The drop box under a rescue drone needs a floor that opens to release a package, 120 a year. The box is 170 mm wide outside and 105 mm deep; take its front lower edge as datum. Fixed 6 mm pivots, 3 mm long, stand out from both sides, 98.5 mm back and 9 mm up; they are spacers, bolted on through the floor's holes once it is in place, each under a 9 mm washer. The floor swings down by 85° about them. On the left side only, seen from the front, a link takes hold of a pin 87.4 mm back and 39 mm up when shut, 32 mm from the pivots. The package presses with up to 60 N in flight, 53 mm back from the datum, and the link then pulls with 108 N; a hard landing gives 216 and 390 N. The box's rear lower corners are rounded to 6.5 mm. Dust and spray come from below.

I make floor, hinge and lever from one sheet: a tray with two upright cheeks that lap the box's sides. They have 0.8 mm of play a side, and the floor lies 1.5 mm below the box's edge.

The sheet is 2 mm 5052-H32. Between the cheeks, 60 N bends the floor by about 1.3 mm at 37 MPa; 1.5 mm sheet would sag by 3 mm. A hard landing gives 133 MPa, still below the yield of about 190.

Each cheek has a 6.2 mm hole that turns on the 6 mm pivot. At 2 mm thick it runs free on the pivot's 3 mm length. In front the cheeks rise 8 mm above the box's lower edge, which stiffens the floor's sides. The left one rises to the link, where a 4.2 mm hole takes a pressed-in pin. Only this side is driven, so the floor has to carry the twist: at 60 N the right pivot bears 30 N, 46 mm behind the floor's middle, and that twists the floor by 1.8°. Its right front corner then sinks by about 3 mm, and by 11 mm in a hard landing, where bending and twist together make about 146 MPa. I accept that for a single link, but 11 mm takes the 8 mm front of the right cheek below the box's edge for a moment, so after a hard landing the crew must see that it laps the side again.

The blank is laser-cut with all its holes and bent twice at a 2 mm inner radius, then tumbled and anodised.

The part in CadQuery (millimetres):

```python
"""Box door. The whole floor; its cheeks lap the sides."""

import math
import cadquery as cq

CLINCH_HOLE = {3: 4.2, 4: 5.4}  # for nuts and standoffs
BOX_W = 170
BOX_D = 105
BACK_H = 130
REAR_SEAM = 98.5
DOOR_AXIS = (REAR_SEAM, 9)
DOOR_T = 2  # the door is bent at that radius
DOOR_GAP = 1.5
DOOR_PLAY = 0.8
DOOR_LIP = 8
DOOR_EAR = 7
DOOR_SPACER = (3.2, 6, 3)
DOOR_HALF, DOOR_BEARING = BOX_W / 2 + DOOR_PLAY + DOOR_T, DOOR_SPACER[1] + 0.2
CRANK_AXIS, CRANK_R, CRANK_SHUT, LINK_L, LEVER_R = (117, 82), 24, 65, 76, 32  # the crank that draws the link, the link, and the door's lever; they set the place of the link's pin
SIDES = (1, -1)


def ahead(spot, length, angle):
    a = math.radians(angle)
    return spot[0] + length * math.cos(a), spot[1] + length * math.sin(a)


def bearing_of(start, end):
    return math.degrees(math.atan2(end[1] - start[1], end[0] - start[0]))


def elbow(pivot, arm, far, link):
    """The angle of an arm on the pivot whose end a link joins to the far spot; it lies to the left of the line between them."""
    span = math.dist(pivot, far)
    return bearing_of(pivot, far) + math.degrees(math.acos((arm ** 2 + span ** 2 - link ** 2) / (2 * arm * span)))


CRANK_PIN = ahead(CRANK_AXIS, CRANK_R, CRANK_SHUT)
LEVER_SHUT = elbow(DOOR_AXIS, LEVER_R, CRANK_PIN, LINK_L)
LEVER_PIN = ahead(DOOR_AXIS, LEVER_R, LEVER_SHUT)

DOOR_Z = -DOOR_GAP - DOOR_T  # its underside


def block(half, bottom, r):
    """A block as long as the door, its two lower edges rounded."""
    return (
        cq.Workplane("XY", origin=(0, BOX_D / 2, bottom))
        .box(2 * half, BOX_D, BACK_H, centered=(True, True, False))
        .edges("|Y and <Z")
        .fillet(r)
    )


def cheek(side):
    """A cheek of the door, as thick as half the door; the left one rises to the link's pin."""
    ear = DOOR_AXIS[1] + DOOR_EAR
    rounded = [(BOX_D, ear), (0, DOOR_LIP)]
    if side < 0:
        peak = [(LEVER_PIN[0] + s * DOOR_EAR, LEVER_PIN[1] + DOOR_EAR) for s in SIDES]
        rounded += peak
    else:
        peak = [(REAR_SEAM - DOOR_EAR, ear)]
    corners = [(0, DOOR_Z), (BOX_D, DOOR_Z), (BOX_D, ear), *peak, (REAR_SEAM - LEVER_R, DOOR_LIP), (0, DOOR_LIP)]
    return (
        cq.Workplane("YZ")
        .polyline(corners)
        .close()
        .extrude(side * DOOR_HALF)
        .edges("|X")
        .filter(lambda e: any(math.dist((e.Center().y, e.Center().z), p) < 0.01 for p in rounded))
        .fillet(DOOR_EAR - 1)
    )


channel = block(DOOR_HALF, DOOR_Z, 2 * DOOR_T).cut(block(DOOR_HALF - DOOR_T, DOOR_Z + DOOR_T, DOOR_T))
bearings = cq.Workplane("YZ").moveTo(*DOOR_AXIS).circle(DOOR_BEARING / 2).extrude(DOOR_HALF, both=True)
pin_hole = cq.Workplane("YZ").moveTo(*LEVER_PIN).circle(CLINCH_HOLE[3] / 2).extrude(-DOOR_HALF)

door = cheek(1).union(cheek(-1)).intersect(channel).cut(bearings).cut(pin_hole)

result = door
```
